Joins a drone's upright leg to the end of a horizontal beam, and lets the leg be taken out for repair.

Datum: leg axis, at the height of the beam's axis.
- Leg: drawn tube, 25 mm outside, 1 mm wall. It ends 7 mm above the datum. An M4 bolt crosses it 5 mm below the datum, square to the beam.
- Beam: square tube, 20 mm outside and 17 mm inside, its end 19 mm from the leg's axis.
- A flat plate lies on the beam, its underside 10 mm above the datum. An M5 screw from the plate must find a thread 30 mm inboard.
- An M6 tank bolt passes through the beam 48 mm inboard.
- Load: 325 N up the leg in a hard landing.
- Spray chemicals and daily washing. 600 a year.

The landing load should go straight into metal, not through the cross bolt. The bore is therefore blind: the leg butts against a 3 mm roof. The M4 bolt only keeps the leg in.

I mill it from 6061-T6. The bore is 25.25 mm, which allows for the tolerance of drawn tube, and 23 mm deep with a lead-in. A 32 mm outside leaves a wall of 3.4 mm.

Inboard, a solid tongue 16.8 mm square slides into the beam with 0.1 mm all round. It reaches 59 mm from the leg's axis, so 40 mm lies inside the beam and both screws pass through it: one M5 thread, one 6.6 mm clearance hole. At the beam's end 325 N × 19 mm gives only 8 MPa in the tongue. Corners between tongue and ring have a 4.5 mm radius for the cutter.

The model, in CadQuery:

```python
"""Leg socket."""

import cadquery as cq

CLEAR = {3: 3.4, 4: 4.5, 5: 5.5, 6: 6.6}  # clearance holes, ISO 273 medium
BORE_LEAD_IN = 0.8
LEG_X = 181
LEG_D = 25
LEG_TOP = 340
LEG_BORE = LEG_D + 0.25
BEAM = 20
BEAM_Z = 333
SOCKET_D, SOCKET_Z, SOCKET_BOLT, TONGUE, TONGUE_END, SOCKET_SCREW = 32, 317, 328, 16.8, 122, 151
DECK_Z = BEAM_Z + BEAM / 2
BOSS_X = 133


def seat(point, d, depth):
    """A bore from point along +z, with a lead-in."""
    r = d / 2
    return (
        cq.Workplane("XZ", origin=point)
        .polyline([(0, 0), (r + BORE_LEAD_IN, 0), (r, BORE_LEAD_IN), (r, depth), (0, depth)])
        .close()
        .revolve(360, (0, 0), (0, 1))
    )


r = SOCKET_D / 2
bottom = SOCKET_Z - BEAM_Z
height = DECK_Z - SOCKET_Z

tongue = (
    cq.Workplane("XY", origin=(TONGUE_END - LEG_X, 0, bottom))
    .box(LEG_X - TONGUE_END, TONGUE, height, centered=(False, True, False))
    .edges("|Z and <X")
    .fillet(2)
)
socket = (
    cq.Workplane("XY", origin=(0, 0, bottom))
    .circle(r)
    .extrude(height)
    .union(tongue)
    .edges("|Z")
    .edges(cq.selectors.BoxSelector((-r, -r, bottom), (-r / 2, r, bottom + height)))
    .fillet(4.5)
)

# the tongue is thinned above and below, clear of the round body
for z in (TONGUE / 2, -TONGUE / 2 - BEAM):
    socket = socket.cut(
        cq.Workplane("XY", origin=(0, 0, z)).rect(200, 2 * SOCKET_D).circle(r + 2.5).extrude(BEAM)
    )

socket = socket.cut(seat((0, 0, bottom), LEG_BORE, LEG_TOP - SOCKET_Z))

for x, d in ((BOSS_X, CLEAR[6]), (SOCKET_SCREW, 5)):
    socket = socket.cut(cq.Workplane("XY", origin=(x - LEG_X, 0, 0)).circle(d / 2).extrude(BEAM, both=True))

socket = socket.cut(
    cq.Workplane("XZ", origin=(0, 0, SOCKET_BOLT - BEAM_Z)).circle(CLEAR[4] / 2).extrude(r, both=True)
)

result = socket
```
